At the top of a lift mast, a chain runs up from a fixed anchor, over a wheel and down to the fork carriage. A sensor lead takes the same way. Design the wheel.

- Chain: leaf chain BL534. Its two strands hang 100 apart, centre to centre, and its underside is about 7 from its centre line. It runs 5 outboard of the wheel's middle.
- Lead: 6 thick, 13 inboard of the middle. It must be paid out as fast as the chain.
- Pull: 7.6 kN in each strand.
- Bearings: two sealed ball bearings 25 x 62 x 17 on a fixed pin, with a ring 6 wide between them.
- Supports: two lugs 44.6 apart, with a washer of 2 at each side.
- A plate lies 62 above the axis.
- Two per truck, 120 a year.

Strands 100 apart fix the chain's centre line at a radius of 50. With about 7 below that line, the chain's groove has its floor at 43. The lead is 3 in half-thickness, so its groove is cut to 47. Both centre lines then run at about 50, so the lead hardly slips in its groove as the forks rise.

The two strands load the wheel with 15.2 kN. I turn it from C45 and plate it with zinc. Between the chain's groove and the bearing seat 12 mm of steel remains, enough to keep the seat round.

The width is 40: two bearings of 17 and a central rib of 6, against which both are pressed, one from each side. The chain's groove is 22 wide and the lead's is 7, with a rim between them so that the chain cannot climb onto the lead. The rims reach 52, which leaves 10 under the plate above.

The model, in CadQuery:

```python
"""Sheave. A wide groove for the leaf chain and a narrow one for the fork lead."""

import cadquery as cq

SHEAVE_R = 50
SHEAVE_W = 40
BEARING_FIT = 0.012

side, rim, tread, seat = SHEAVE_W / 2, SHEAVE_R + 2, SHEAVE_R - 7, (62 - BEARING_FIT) / 2
sheave = (
    cq.Workplane("XZ")
    .polyline([(28, -3), (seat, -3), (seat, 1 - side), (32, -side), (rim, -side), (rim, -16), (tread, -16), (tread, 6), (rim, 6), (rim, 9.5), (SHEAVE_R - 3, 9.5),
               (SHEAVE_R - 3, 16.5), (rim, 16.5), (rim, side), (32, side), (seat, side - 1), (seat, 3), (28, 3)])
    .close()
    .revolve(360, (0, 0, 0), (0, 1, 0))
)

result = sheave
```
